Two of these steel cores sit end to end on a servo motor's shaft and carry its magnets. Each fills 24 mm of a 16.025 mm ground seat.

Every core takes eight magnets, equally spaced. A magnet is 23.8 long, 9.2 wide, flat underneath, 2.6 thick in the middle and 1.3 at the edges. Over the magnets goes a wrap 0.2 thick, and the finished rotor measures 30 across.

One straight key, 4 wide, runs through both cores and reaches about 9.5 from the axis. The magnet row on one core must stand 7.5° round from the row on the other, to smooth the torque.

The pair carries 3.8 N m at peak and turns at up to 5,000 rpm. It is dry inside the motor, at up to about 120 °C. We use 10,000 cores a year and would rather stock one kind.

The 7.5° offset could come from two different cores, or from one core used both ways round. I put the keyway 3.75° off the middle of a magnet seat. Turned end for end, the same core shifts its row to the other side of the key, and the pair gives 7.5°.

A constant section with a keyway suits pressing and sintering, and 10,000 a year repays the die. Only the 16 mm bore is ground afterwards, for the press fit.

The magnet seats are flats 12.2 mm from the axis: 15 less 0.2 of wrap and 2.6 of magnet. Each is 9.3 mm wide, between low ribs about 0.4 mm high that place the magnets while the glue sets. The ribs end at 27 mm diameter, well under the magnets' crowns.

The keyway reaches 9.8 mm from the axis and leaves 2.3 mm of steel under the nearest magnet. Both ends of the bore are chamfered 0.4 mm, since either may go on first.

The model, in OpenSCAD:

```openscad
// Rotor core.

$fn = 96;

SHEET_T = 0.5;
SHEETS = 96;
STACK_L = SHEETS * SHEET_T;
POLES = 8;
SKEW = 7.5;
ROTOR_D = 30;
WRAP_T = 0.2;
MAGNET_W = 9.2;
MAGNET_T = 2.6;
ROW_L = STACK_L / 2;
MAGNET_AT = ROTOR_D / 2 - WRAP_T - MAGNET_T;
CORE_D = 27;
CORE_BORE = 16;
CORE_KEY_W = 4;
CORE_KEYWAY_TO = 9.8;
eps = 0.01;

function slope(length, angle) = length * tan(angle);

// Eight flat magnet seats with a locating rib between each two.
module core_outline() {
    seat = (MAGNET_W + 0.1) / 2;
    mouth = seat + slope(MAGNET_T, 20);
    difference() {
        circle(d = CORE_D);
        for (i = [0 : POLES - 1])
            rotate(i * 360 / POLES)
                translate([MAGNET_AT, 0])
                    polygon([[0, -seat], [MAGNET_T, -mouth], [MAGNET_T, mouth], [0, seat]]);
    }
}

// Half the skew off a pole's middle: the second core goes on turned end for end, which gives the whole skew.
module core_keyway() {
    rotate(90 + SKEW / 2)
        translate([0, -(CORE_KEY_W + 0.05) / 2])
            offset(r = 0.2) offset(delta = -0.2)
                square([CORE_KEYWAY_TO, CORE_KEY_W + 0.05]);
}

CORE_BORE_PROFILE = [
    [CORE_BORE / 2 + 0.4 + eps, -eps],
    [CORE_BORE / 2, 0.4],
    [CORE_BORE / 2, ROW_L - 0.4],
    [CORE_BORE / 2 + 0.4 + eps, ROW_L + eps]
];

difference() {
    linear_extrude(ROW_L) core_outline();
    rotate_extrude()
        polygon(concat([[0, -eps]], CORE_BORE_PROFILE, [[0, ROW_L + eps]]));
    translate([0, 0, -eps])
        linear_extrude(ROW_L + 2 * eps) core_keyway();
}
```
